A toy robot has a lamp in its chest. This part covers the lamp and makes it glow as one green spot.

Datum: the inner face of the chest disc, on the axis of its hole, with forward positive.
- The hole is 18.3 mm across, and the disc is 2.1 mm thick there.
- Behind the disc there is a free recess 22.6 mm across at the datum, wider further back.
- The lamp is a 5 mm LED on the same axis. Its tip stands at −5.9 mm.
- The part is fitted from inside, before the chest is closed. It should stand clearly proud of the disc, by 8 mm at most.
- A child may push on it with 50 N, or try to pick it out.
- Indoor use; 200,000 a year.

The part has to pass light, hide the bare LED and stay in its hole. Translucent green polystyrene does the first, and it moulds in a plain two-part tool.

The dome is 18 mm across at its foot and rises 8.1 mm from the seat, so 6 mm shows. Outside it is smooth. Inside, five flat-stepped rings follow the dome and spread the light of a lamp that is less than 13 mm away. The wall is about 1.2 mm at the corners of the steps.

A flange 22 mm across and 1.2 mm thick lies behind the disc, so the lens can't be pulled out. A push inward loads the cement between flange and disc: 50 N on a ring of 110 mm² is 0.45 MPa. The gate sits on the flange's rim, out of sight.

The model, in CadQuery:

```python
"""Chest lens. Smooth outside; inside, it is stepped in rings that spread the lamp's light."""

import math
import cadquery as cq

DISC_TOP = 35
LENS_R, LENS_RISE, LENS_SEAT, LENS_RINGS = 9, 6, 32.9, (7.6, 6.6, 5.2, 3.6, 1.8)

top, wall, (edge, knee) = DISC_TOP - LENS_SEAT + LENS_RISE, 1.2, (LENS_R - 0.1, 2.4)
crown = (edge**2 + (top - knee) ** 2) / (2 * (top - knee))
dome = lambda r, radius: top - crown + math.sqrt(radius**2 - r**2)
ceiling = lambda r: dome(r, crown - wall)
steps = [corner for r, inner in zip(LENS_RINGS, (*LENS_RINGS[1:], 0)) for corner in ((r, ceiling(r)), (inner and inner + 0.15, ceiling(r)))]

lens = (
    cq.Workplane("XZ")
    .moveTo(0, top)
    .threePointArc((edge / 2, dome(edge / 2, crown)), (edge, knee))
    .polyline(
        [(LENS_R, 0), (LENS_R + 1.9, 0), (LENS_R + 2, -wall), (LENS_RINGS[0] + 0.2, -wall), *steps],
        includeCurrent=True,
    )
    .close()
    .revolve(360, (0, 0), (0, 1))
)

result = lens
```
